Two of these close together to form the gripper of an underwater arm; they're the same piece, turned over. Sizes in mm, from the gripper's centre line and the line through both pivots.

- Pivot: fixed 12 pin, 38 from the centre line, between cheeks 30.6 apart.
- Drive: a piston tongue, 12 thick, on the centre line. With the jaw shut, its eye takes an 8 cross pin 14 out and 7 behind the pivots.
- The tongue's tip then lies 8 ahead of the pivots, and moves 12.7 further to open the jaw.
- The piston pulls with 26 kN, shared by both.
- Hold 122 kg in air, and open to 80.
- Sea water and grit, no grease. Four a year.

With four a year, each finger is milled from titanium grade 2 plate, which sea water doesn't attack. One set-up reams the holes and slits the fork, so they stay in line.

It is 30 mm thick and runs between the cheeks with 0.3 mm a side. The 13 mm slit straddles the tongue and ends 26 mm ahead of the pivots, 5 mm past the tongue's farthest point.

Holes of 14 mm take two plastic bushes, each 8 mm long, which need no grease. With 13 kN from the piston and the grip's reaction, they bear about 13,500 / (12 × 16) = 70 MPa.

The gripping face is flat from 73 to 109 mm ahead of the pivot. At 90 mm, near its middle, the grip is 13 × 24 / 90 ≈ 3.5 kN, enough to hold 122 kg by friction: on two faces that takes a coefficient of 1.2 / (2 × 3.5) = 0.17. The piston's stroke turns each finger 29°, which opens the jaw 99 mm there, and 82 mm at the face's inner end.

CAD program (CadQuery, mm):

```python
"""Finger. x runs along the pins, y out from the gripper's centre line, and z ahead from 250 behind the pivots."""

import cadquery as cq

DOWEL_HOLE = {5: 4.98, 8: 7.98, 10: 9.98, 12: 11.97, 20: 19.97}  # reamed under size, for m6 pins to be pressed in
JAW_PIVOT = (38, 250)
JAW_PIN = (14, 243)
FINGER_T = 30
FINGER_SLOT = (13, 276)
FINGER_BUSH = (12, 14, 8)  # bore, outside, long; one is pressed into each side of the fork
FINGER = [(5, 234, 6), (52, 234, 12), (52, 290, 30), (14, 362, 5), (0.5, 362, 3), (0.5, 322, 3), (18, 300, 10), (18, 270, 10), (5, 256, 6)]  # y, z, radius


finger = cq.Workplane("YZ").polyline([p[:2] for p in FINGER]).close().extrude(FINGER_T / 2, both=True)
for y, z, radius in FINGER:
    finger = finger.edges("|X").edges(cq.selectors.NearestToPointSelector((0, y, z))).fillet(radius)

finger = (
    finger.copyWorkplane(cq.Workplane("YZ", origin=(FINGER_T / 2, 0, 0)))
    .pushPoints([JAW_PIVOT])
    .hole(FINGER_BUSH[1])
    .pushPoints([JAW_PIN])
    .hole(DOWEL_HOLE[8])
)

slot = cq.Workplane("XY").box(FINGER_SLOT[0], 200, FINGER_SLOT[1], centered=(True, True, False))
finger = finger.cut(slot)  # the fork that takes the piston's tongue

result = finger
```
